Design the mount for the servo that turns a small robot's torso. The servo hangs shaft down over a fixed disc. Datum: shaft axis at the top of the torso's floor plate, z up.

- Servo: case 40.3 x 20 mm, its middle at x 10. The ears span 53.6 and are 18.5 wide, with 4.5 mm holes on 48 x 10. Their lower face must lie at z 22 and has a rib 1.5 wide and 1.2 high along its middle.
- Disc: 24 mm across, z 3 to 5.5, with screw heads up to z 7.3 near its middle. The mount turns round it.
- Floor plate: pilot holes for 2.2 mm tapping screws at x -20.5 and 35, y ±12.5; two 3 mm pins at x 22, y ±12, standing 4.5 high.
- Cables rise near x -26; keep 8 mm of width free beyond x -20.
- Room: y ±19, but only to y -16 where x is 25 to 35 from the axis on either side.
- Torque: 0.94 N m stalled.
- Needed: one a year.

The servo's ears have to rest 22 mm above the plate, with room for the disc beneath the servo. Two posts, 8.5 x 19 mm, therefore rise from a foot 4 mm thick and leave 41 mm between them for the case.

The foot is 37 mm wide near the axis. Its tail narrows to 31 mm, which clears the tighter room beyond x 25. A 26 mm opening frees the disc. Above the disc it closes in on a slope, so it prints without support. A notch lets the cables up.

The two pins have 0.2 mm of play in the foot and place it while the screws go in. Four tapping screws then clamp it and hold the stall torque. They lie 30 mm from their common middle, so each takes 0.94 / (4 x 0.030) = 8 N.

The holes for M3 inserts lie 49 mm apart, not 48. This leaves 2 mm of plastic toward the case, and the screws still pass the 4.5 mm ear holes. A groove takes the ears' rib.

It is printed in PLA, standing on its foot, with six perimeters.

The model, in CadQuery:

```python
"""Waist cradle. Holds the waist servo over the fixed disc, shaft down"""

import cadquery as cq

PLAY = 0.2  # a side, round the pins and the ears' rib
LEAD = 0.5  # a side, added to the width of the cables' notch
INSERT_D = 4
INSERT_LEAD = 0.3
TAP_CLEAR = 2.5
SERVO_OFFSET = 10  # shaft to the middle of the case
EAR_Z = 26.6
EAR_T = 2.5
EAR_GAUGE = 10
EAR_RIB_W, EAR_RIB_H = 1.5, 1.2
SERVO_POCKET = 41
SERVO_SCREW_PITCH = 49
POST_T, POST_W = 8.5, 19  # cradle posts under the ears
HORN_T = 2.5
HORN_TOP = 47.6
WAIST_HORN_D = 24  # the fixed disc, which is the servo's horn
PIN_D = 3
POST_TOP = 17
WAY_D = 8
WAY_END = 31
SPLINE_FLOAT = 0.5  # the servo sits this much higher, so that its spline slides in the horn and carries no weight
PLATE_T = 14
CLAMP_T, CLAMP_L, CLAMP_W, CLAMP_TAIL_W = 4, 49, 37, 31  # foot of the waist cradle
CLAMP_SCREWS = [(x, side * 12.5) for x in (-20.5, 35) for side in (-1, 1)]
DOWELS = [(22, side * 12) for side in (-1, 1)]
WAIST_POST_H = POST_TOP - PLATE_T + HORN_TOP + SPLINE_FLOAT - EAR_Z - EAR_T
CRADLE_L = SERVO_POCKET + 2 * POST_T
CRADLE_POST = 8


def rounded_plate(length, width, x):
    """A plate as thick as the foot, with rounded corners, its middle at x."""
    return (
        cq.Workplane("XY", origin=(x, 0, 0))
        .rect(length, width)
        .extrude(CLAMP_T)
        .edges("|Z")
        .fillet(2)
    )


far, horn_top = SERVO_OFFSET + CRADLE_L / 2, POST_TOP - PLATE_T + HORN_T + 1.5

foot = rounded_plate(CLAMP_L, CLAMP_W, 0).union(rounded_plate(far, CLAMP_TAIL_W, far / 2))
# notch where the leads rise
foot = foot.cut(rounded_plate(2 * WAY_D, WAY_D + 2 * LEAD, -WAY_END + WAY_D / 2))

posts = (
    cq.Workplane("XY", origin=(SERVO_OFFSET, 0, 0))
    .rarray(SERVO_POCKET + POST_T, 1, 2, 1)
    .rect(POST_T, POST_W)
    .extrude(WAIST_POST_H)
)

# room for the horn, sloping so that it prints without support
r = WAIST_HORN_D / 2 + 1
horn_room = (
    cq.Workplane("XZ")
    .polyline([(0, 0), (r, 0), (r, horn_top), (r - 3, horn_top + 3.5), (0, horn_top + 3.5)])
    .close()
    .revolve(360, (0, 0, 0), (0, 1, 0))
)

rib_groove = cq.Workplane("XY", origin=(SERVO_OFFSET, 0, WAIST_POST_H)).box(
    CRADLE_L, EAR_RIB_W + 2 * PLAY, 2 * (EAR_RIB_H + 2 * PLAY)
)

cradle = foot.union(posts).cut(horn_room).cut(rib_groove)

# inserts for the ears' screws
cradle = (
    cradle.faces(">Z")
    .workplane(origin=(SERVO_OFFSET, 0, 0))
    .rarray(SERVO_SCREW_PITCH, EAR_GAUGE, 2, 2)
    .cskHole(INSERT_D, INSERT_D + 2 * INSERT_LEAD, 90, depth=CRADLE_POST)
)

# clamp screws and dowels, from below
cradle = (
    cradle.faces("<Z")
    .workplane(origin=(0, 0, 0))
    .pushPoints(CLAMP_SCREWS)
    .hole(TAP_CLEAR)
)
dowel_hole = PIN_D + 2 * PLAY
cradle = (
    cradle.faces("<Z")
    .workplane(origin=(0, 0, 0))
    .pushPoints(DOWELS)
    .cskHole(dowel_hole, dowel_hole + 2 * INSERT_LEAD, 90)
)

result = cradle
```
